Under a racing quadcopter hangs a soft-cased lithium battery, 200 g, 75 x 35 mm, pulled up by a strap towards four screw heads. This part goes between and keeps the heads out of the battery.

Datum: the part's centre, x along the battery.

- Heads 5.7 mm across and 1.65 mm high at (±15.25, ±15.25).
- The strap is 20 mm wide and drops from frame openings that span y = 17.5 to 24.5 mm on both sides. It must also hold this part in place.
- Foam pads will be stuck on at both ends, on the battery's side.
- A 40 g landing presses the battery up with 78 N.
- More screw heads begin at x and y = 29.7; the part should rest on the inner four only.
- No edge may cut strap or battery.
- Red; used outdoors; 2,000 a year.

A landing puts about 20 N on each head, which a thin metal sheet spreads, and metal bends where a brittle plate might splinter beside a battery. I choose 5052-H32 aluminium, 1.52 mm thick and laser cut. Tumbling takes the edge off every cut, and anodising gives the red.

The plate is 64.5 x 50 mm. It covers the inner heads and ends short of the outer ones. Two strap slots, 23.5 x 3 mm, lie 18.3 mm either side of the middle. They overlap the frame's openings by 2.3 mm, enough for the strap to drop straight through and keep the plate from shifting.

Four triangular windows save mass. They and the slots are placed so that all four heads land on solid metal, with 1.5 mm to the nearest slot end. The long sides are drawn in beside the slots and leave a 2.5 mm strip there. Each end has a vee 9.3 mm deep.

The model, in build123d:

```python
"""Protector plate."""

import math
from build123d import *

PROTECTOR_L, PROTECTOR_W, PROTECTOR_R = 64.5, 50, 4
PROTECTOR_T = 1.52  # the stock gauge nearest to 1.5
RECESS_W, RECESS_L, RECESS_MOUTH, RECESS_R = 44.6, 22, 33, 4
VEE_W, VEE_DEPTH, VEE_R, VEE_MOUTH_R = 14.4, 10, 1, 3
STRAP_SLOT_GAP, STRAP_SLOT_L, STRAP_SLOT_W = 36.6, 23.5, 3  # for a 20 mm battery strap
VENT_GAP, VENT_L, VENT_H, VENT_RIB = 21.4, 14, 6.4, 7
VENT_CORNER_R, VENT_POINT_R = 0.8, 2


def both_sides(half):
    """A row of (x, y, r) on the +y side, followed by its mirror image."""
    return half + [(x, -y, r) for x, y, r in reversed(half) if y]


def tangent_outline(rounds):
    """A face bounded by arcs (centre x, centre y, radius) and their tangents, anticlockwise; a negative radius is hollow."""
    spans = []
    for (x0, y0, r0), (x1, y1, r1) in zip(rounds, rounds[1:] + rounds[:1]):
        heading = math.atan2(y1 - y0, x1 - x0) - math.asin((r1 - r0) / math.hypot(x1 - x0, y1 - y0))
        along, out = Vector(math.cos(heading), math.sin(heading)), Vector(math.sin(heading), -math.cos(heading))
        spans.append((Vector(x0, y0) + out * r0, Vector(x1, y1) + out * r1, along))
    with BuildSketch(mode=Mode.PRIVATE) as face:
        with BuildLine():
            for (start, end, along), (following, _, _) in zip(spans, spans[1:] + spans[:1]):
                Line(start, end)
                TangentArc(end, following, tangent=along)
        make_face()
    return face.sketch


def filleted_outline(corners):
    """A face through corners (x, y, fillet radius), anticlockwise."""
    with BuildSketch(mode=Mode.PRIVATE) as face:
        Polygon(*[(x, y) for x, y, _ in corners], align=None)
        for x, y, radius in corners:
            fillet(face.vertices().sort_by_distance((x, y))[0], radius)
    return face.sketch


def triangle_window(point, base, width, point_r, corner_r):
    """A rounded triangle about the x axis, from its point to its base."""
    way = math.copysign(1, point - base)
    corners = [(base + way * corner_r, way * side * (width / 2 - corner_r), corner_r) for side in (1, -1)]
    return tangent_outline([(point - way * point_r, 0, point_r), *corners])


def protector_end():
    """Corners of the protector's end on the +y side, from the root of its vee."""
    end = PROTECTOR_L / 2
    return [(end - VEE_DEPTH, 0, VEE_R), (end, VEE_W / 2, VEE_MOUTH_R), (end, PROTECTOR_W / 2, PROTECTOR_R)]


quarter = [*protector_end(), (RECESS_MOUTH / 2, PROTECTOR_W / 2, RECESS_R), (RECESS_L / 2, RECESS_W / 2, RECESS_R)]
half = quarter + [(-x, y, r) for x, y, r in reversed(quarter)]
vent = triangle_window(VENT_RIB / 2 + VENT_H, VENT_RIB / 2, VENT_L, VENT_POINT_R, VENT_CORNER_R)
with BuildPart() as plate:
    extrude(filleted_outline(both_sides(half)), PROTECTOR_T)
    with BuildSketch():
        with GridLocations(0, STRAP_SLOT_GAP, 1, 2):
            SlotOverall(STRAP_SLOT_L, STRAP_SLOT_W)
        with GridLocations(VENT_GAP, 0, 2, 1):
            for turn in (90, -90):
                add(vent, rotation=turn)
    extrude(amount=PROTECTOR_T, mode=Mode.SUBTRACT)

result = plate.part
```
